Your part sits inside the front of a tool chest's lid, and the lock's cam hooks into it. Give me something that holds when a thief pulls up on the lid's edge with 200 N.

Positions are from the lid's centreline, the inner face of its front wall and the shoulder that the lid stands on. The cam turns about an axis on the centreline, 27 below the shoulder, and comes in from the left as seen from the front. It is 2 thick and runs 10.1 to 12.1 behind the wall. Locked, its finger points right, from 2 left of the centreline to 7 right of it, and stands 18.5 to 26.5 up. On its way the finger's tip sweeps a radius of 54.

The case's rim, 10 high, passes under the part as the lid shuts. The wall is flat up to 34. It's one per chest, 25,000 a year.

The cam's finger moves sideways, so the part needs a wall across its path with a window in it. An angle bracket of 2 mm DC01 gives that wall and a foot in one bend. It is made in a progressive die, tumbled, and spot welded to the lid by a foot reaching 30 mm to the left.

It fills the height between 12 and 34: 2 mm above the rim, and no higher than the flat of the lid. The arm stands 20 deep from the lid's wall.

The window is 7 x 12. Its lower edge is at 17, which leaves 1.5 under the finger, so the key turns without the lid having to be pressed down. Its top at 29 clears the sweeping tip by 2.

Below the window 5 mm of metal takes the pull. As a simple beam over the 7 mm opening: 200 x 7 / 4 / (2 x 5² / 6) = 42 MPa.

The model, in CadQuery:

```python
"""Catch."""

import cadquery as cq

T_HEAVY = 2
R_HEAVY = 1.6
H = 300
RIM_H = 10
LID_H = 46
LID_R = 12
LOCK_Z = 273
LOCK_L = 11
CAM_REACH, CAM_PLAY, CATCH_FOOT = 45.5, 1.5, 30

t, low = T_HEAVY, RIM_H + 2
sill = LOCK_Z + CAM_REACH - H - CAM_PLAY
r_out = R_HEAVY + t

# window for the cam
window = (
    cq.Workplane("YZ")
    .center(LOCK_L + 0.5, sill + 6)
    .rect(7, 12)
    .extrude(t)
    .edges("|X")
    .fillet(1)
)

result = (
    cq.Workplane("XY", origin=(0, 0, low))
    .moveTo(-CATCH_FOOT, 0)
    .lineTo(t - r_out, 0)
    .tangentArcPoint((t, r_out), relative=False)
    .lineTo(t, LOCK_L + 9)
    .lineTo(0, LOCK_L + 9)
    .lineTo(0, r_out)
    .tangentArcPoint((-R_HEAVY, t), relative=False)
    .lineTo(-CATCH_FOOT, t)
    .close()
    .extrude(LID_H - LID_R - low)
    .cut(window)
)
```
